One hand closes a punch clamp with this lever, using under 150 N. It turns on an upright 6 mm axle in a jaw window 11.9 mm high and 62 mm long; the jaw's front face is 7.5 mm in front of the axle. Closed, it lies along the jaw and pushes with 2.3 kN on a hardened pad 11.1 mm behind the axle, and must stay shut by itself. Opened 76°, it lets the pad side come about 0.7 mm closer, and at 121° nearly 3 mm. It also houses a 3 mm thick stop pawl, 14.5 mm in front of the axle, on a 3 mm pin 24.5 mm along and 2.7 mm below mid-height, with a 2.8 mm spring at 17 mm, and a 4.9 mm push button with a 6.2 mm collar at 30 mm. A soft grip covers it from 48.5 mm outwards.

The cam is a 10 mm radius set 1.1 mm off the axle, with its high point passed by 5° when the lever's neck meets the jaw. The load then holds it shut. With friction of 0.12, closing takes 2,300 x 0.12 x 14.1 / 90 = 43 N at the hand, plus a little for the rise.

At 76° the round cam has dropped 0.7 mm. Past about 82° it gives way to a 4.5 mm nose radius and a 45° flank only 7.1 mm from the axle, so at 121° the reach has fallen from 11.1 to 8.3 mm.

The lever is 11.5 mm high, 0.4 mm under the window, and reaches 101.5 mm from the axle, with a 10 mm thick handle. A 3.4 mm slot, open below, takes the pawl; its roof stops the button's collar. Two 2 mm holes key the grip.

I mill it from 42CrMo4, cut cam and bore in one set-up so that the throw is true, and induction harden the cam's 10 mm radius, which bears on the pad.

The part in CadQuery (millimetres):

```python
"""Lever."""

import cadquery as cq
from math import cos, radians, sin, sqrt

BREAK = 0.5
DOWEL_SLIP = 6.1
JAW_FRONT = -30
JAW_BACK = -15
JOGGLE = 3
CROWN_FRONT, CROWN_BACK = JAW_FRONT - JOGGLE, JAW_BACK - JOGGLE
AXLE_Y = (CROWN_FRONT + CROWN_BACK) / 2
LEVER_H, LEVER_FRONT, HEEL_X, LEVER_L = 11.5, -19.5, 9.5, 101.5
NECK_BACK, NECK_X, HANDLE_X, HANDLE_T, HANDLE_R = CROWN_FRONT - AXLE_Y, 38, 44, 10, 4.5
CAM_R, CAM_THROW, PAST_CENTRE, NOSE_R, ROOT_R, LEVER_BORE = 10, 1.1, 5, 4.5, 6.5, DOWEL_SLIP
CAM_CENTRE = (-CAM_THROW * sin(radians(PAST_CENTRE)), CAM_THROW * cos(radians(PAST_CENTRE)))
GRIP_KEYS, GRIP_KEY_D = [(x, LEVER_FRONT + HANDLE_T / 2) for x in (65, 90)], 2  # holes that the grip fills
PAWL_X = 24.5
PAWL_Y = -14.5
PAWL_Z = -2.7
PAWL_PIN_D = 3
PAWL_SLOT_W, PAWL_SLOT_END, PAWL_ROOF = 3.4, 33, 2.3
BUTTON_ARM = 5.5
BUTTON_HOLE = 5
BUTTON_X = PAWL_X + BUTTON_ARM
COLLAR_BORE = 6.5
PAWL_SPRING = dict(wire=0.4, outer=2.8, active_coils=10, free_length=11, fitted_length=8.5)
PAWL_SPRING_X, PAWL_POCKET, NOTCH_Z = 17, 3.2, -1.3
PAWL_POCKET_Z = PAWL_Z + NOTCH_Z + PAWL_SPRING["fitted_length"]


def lever_blank():
    back = LEVER_FRONT + HANDLE_T
    cam_x, cam_y = CAM_CENTRE
    cam_root = (cam_x + sqrt(CAM_R**2 - (NECK_BACK - cam_y) ** 2), NECK_BACK)
    # the heel is the cam's low flank, at 45 degrees from the front to the nose
    d = (cam_x + cam_y - HEEL_X - LEVER_FRONT) / 2
    h = sqrt(CAM_R**2 / 2 - d**2)
    nose = (cam_x - d - h, cam_y - d + h)
    blank = (
        cq.Workplane("XY", origin=(0, 0, -LEVER_H / 2))
        .moveTo(HEEL_X, LEVER_FRONT)
        .lineTo(LEVER_L, LEVER_FRONT)
        .lineTo(LEVER_L, back)
        .lineTo(HANDLE_X, back)
        .lineTo(NECK_X, NECK_BACK)
        .lineTo(*cam_root)
        .threePointArc((cam_x, cam_y + CAM_R), nose)
        .close()
        .extrude(LEVER_H)
    )
    blank = blank.edges("|Z").edges("<X").fillet(NOSE_R)
    blank = blank.edges("|Z").edges(">X").fillet(HANDLE_R)
    for x, y in cam_root, (HANDLE_X, back):
        blank = blank.edges("|Z").edges(cq.selectors.NearestToPointSelector((x, y, 0))).fillet(ROOT_R)
    return blank.faces("|Z").edges().chamfer(BREAK)


# slot for the pawl, seat for the button's collar
slot = (
    cq.Workplane("XY", origin=(PAWL_SLOT_END / 2, PAWL_Y, PAWL_ROOF))
    .slot2D(PAWL_SLOT_END + PAWL_SLOT_W, PAWL_SLOT_W)
    .extrude(-LEVER_H)
)
seat = cq.Workplane("XY", origin=(BUTTON_X, PAWL_Y, PAWL_ROOF)).circle(COLLAR_BORE / 2).extrude(-LEVER_H)
pocket = cq.Workplane("XY", origin=(PAWL_SPRING_X, PAWL_Y, 0)).circle(PAWL_POCKET / 2).extrude(PAWL_POCKET_Z)
pin_hole = (
    cq.Workplane("XZ", origin=(PAWL_X, LEVER_FRONT, PAWL_Z))
    .circle(PAWL_PIN_D / 2)
    .extrude(LEVER_FRONT - NECK_BACK)
)

lever = (
    lever_blank()
    .faces(">Z")
    .workplane(origin=(0, 0, 0))
    .tag("top")
    .pushPoints([(0, 0)])
    .hole(LEVER_BORE)
    .workplaneFromTagged("top")
    .pushPoints([(BUTTON_X, PAWL_Y)])
    .hole(BUTTON_HOLE)
    .workplaneFromTagged("top")
    .pushPoints(GRIP_KEYS)
    .hole(GRIP_KEY_D)
    .cut(slot.union(seat))
    .cut(pocket)
    .cut(pin_hole)
)

result = lever
```
